The drive of a bench shaker hangs from a flat steel plate, and four of these parts hold that plate 57 mm above the machine's steel floor. An M6 screw goes down through the plate, through the part and into a thread in the floor; it is tightened to 9 N m. The plate's holes are 6.6 mm.

Measured from the spindle's axis, the screws stand at (±22, 50) and (±38, −72) mm. The motor's case comes within 9.7 mm of the axes of the front two.

Turning weights shake the plate at up to 2,500 rpm. Each part sees up to 70 N sideways and up to 290 N alternately pressing and lifting. The spindle must stand upright, so all four have to hold the plate at the same height. Cold-room damp and an occasional spill reach them. We need 2,400 a year.

What matters here is equal length and enough end face for the screw's clamping force. A piece of precision steel tube gives both: only the two ends are faced, to 57 mm. A part 0.1 mm short beside its neighbour 44 mm away could tilt the plate by 0.1 / 44, or 0.13°. So the four in one machine must match within 0.05 mm, which a lathe working to a stop can hold; that keeps the tilt to 0.07°.

The tube is 14 mm outside and 7 mm inside. The bore leaves 0.5 mm round the screw. At 9 N m the screw presses with 9 / (0.2 × 0.006) = 7,500 N. With its outer edges broken 0.5 mm, the end face has 94 mm², so the pressure is 80 MPa, about a third of what S235 bears before it yields. The clamping force is also far above the 290 N that tries to lift the plate, so the joint stays shut.

At 7 mm radius the front pair clears the motor by more than 2 mm. Zinc plating, 8 µm, protects against damp.

CAD program (build123d, mm):

```python
"""Spacer."""

from build123d import *

EDGE = 0.5  # chamfer on the two outer edges
SPACER_D = 14
SPACER_BORE = 7
SPACER_H = 57


def turned(profile, plane=Plane.XZ, mode=Mode.ADD):
    """Revolves (radius, height) points about the upright axis of a plane."""
    with BuildSketch(plane) as section:
        Polygon(*profile, align=None)
    revolve(section.sketch, Axis(plane.origin, plane.y_dir), mode=mode)


def rod_profile(d, h):
    return [(d / 2 - EDGE, 0), (d / 2, EDGE), (d / 2, h - EDGE), (d / 2 - EDGE, h)]


with BuildPart() as spacer:
    turned([(SPACER_BORE / 2, 0), *rod_profile(SPACER_D, SPACER_H), (SPACER_BORE / 2, SPACER_H)])

result = spacer.part
```
